A terminal box with mains inside sits on the round casing of a greenhouse fan. Wires and an earth stud come up through its floor, and this part keeps spray and damp out of the joint. 300 a year.

- The casing's outside radius is 151.2 mm.
- The box's underside follows the casing and has a recess for this part: 81 mm along the casing, 55 mm across, 2 mm deep once the box is screwed down.
- From the recess's centre, an earth stud stands 17 mm along the casing. Its nut is 8.1 mm over the corners.
- A cable grommet with a 10 mm flange lies 32 mm along, and 16 mm to one side, measured round the casing.
- The box's floor has a 12 mm opening at each of the two.
- Two screws hold the box, so the part must seal without much force.

Little screw force and a curved seat call for something soft, so I use closed-cell foam, which does not soak up water. A sheet 3 mm thick is squeezed by a third in the 2 mm recess. It is laser-cut flat and simply bends round the casing.

I make it a full pad and not just a frame: foam then surrounds each opening as well as the box's edge. It measures 79.6 mm by about 54 mm, which leaves 0.7 mm to the recess's walls, so it drops in without buckling.

Both holes are 12 mm, like the openings in the floor, and clear the earth nut and the grommet's flange. The grommet's hole comes close to one end and leaves a strip of only 1.8 mm there. That is the place to look at first in a spray test.

The part in build123d (millimetres):

```python
"""Fan box seal."""

import math
from build123d import *

BORE_R = 150
CASING_T = 1.2
CASING_R = BORE_R + CASING_T
JUNCTION_W = 60
FOAM_T = 3
FOAM_GAP = 2
BASE_SEAL_INSET = 3.2
GREY_ANGLE = 121
GREY_X = (-82, 4)
GREY_EARTH_X = -22
MOTOR_LEAD_AT = (GREY_ANGLE - 6, -7)
FLOOR_HOLE = 12


def radial(angle, z, r):
    """A place on the duct, with its x downstream and its z pointing out."""
    return Rot(0, 0, angle) * Pos(r, 0, z) * Plane((0, 0, 0), x_dir=(0, 0, 1), z_dir=(1, 0, 0)).location


GREY_OPENINGS = [(GREY_ANGLE, GREY_EARTH_X), MOTOR_LEAD_AT]
BASE_SEAL_R = CASING_R + (FOAM_GAP + FOAM_T) / 2
BASE_SEAL_HALF = math.degrees(math.asin((JUNCTION_W / 2 - BASE_SEAL_INSET) / BASE_SEAL_R))
GREY_SEAL = (GREY_ANGLE, GREY_X, [(*at, FLOOR_HOLE) for at in GREY_OPENINGS])


def make_base_seal(angle, x, holes):
    """A pad of closed-cell foam between the casing and a box's floor, which squeeze it by a third; it is drawn bent, but still 3 mm thick.
    The casing's axis is z, and the recess's centre lies at z = -39, 121 degrees round from x."""
    with BuildPart() as part:
        with BuildSketch(Plane.XZ.rotated((0, 0, angle - BASE_SEAL_HALF))):
            with Locations((BASE_SEAL_R - FOAM_T, x[0] + BASE_SEAL_INSET)):
                Rectangle(FOAM_T, x[1] - x[0] - 2 * BASE_SEAL_INSET, align=Align.MIN)
        revolve(axis=Axis.Z, revolution_arc=2 * BASE_SEAL_HALF)
        for a, z, d in holes:
            with Locations(radial(a, z, BASE_SEAL_R)):
                Cylinder(d / 2, 4 * FOAM_T, mode=Mode.SUBTRACT)
    return part.part


result = make_base_seal(*GREY_SEAL)
```
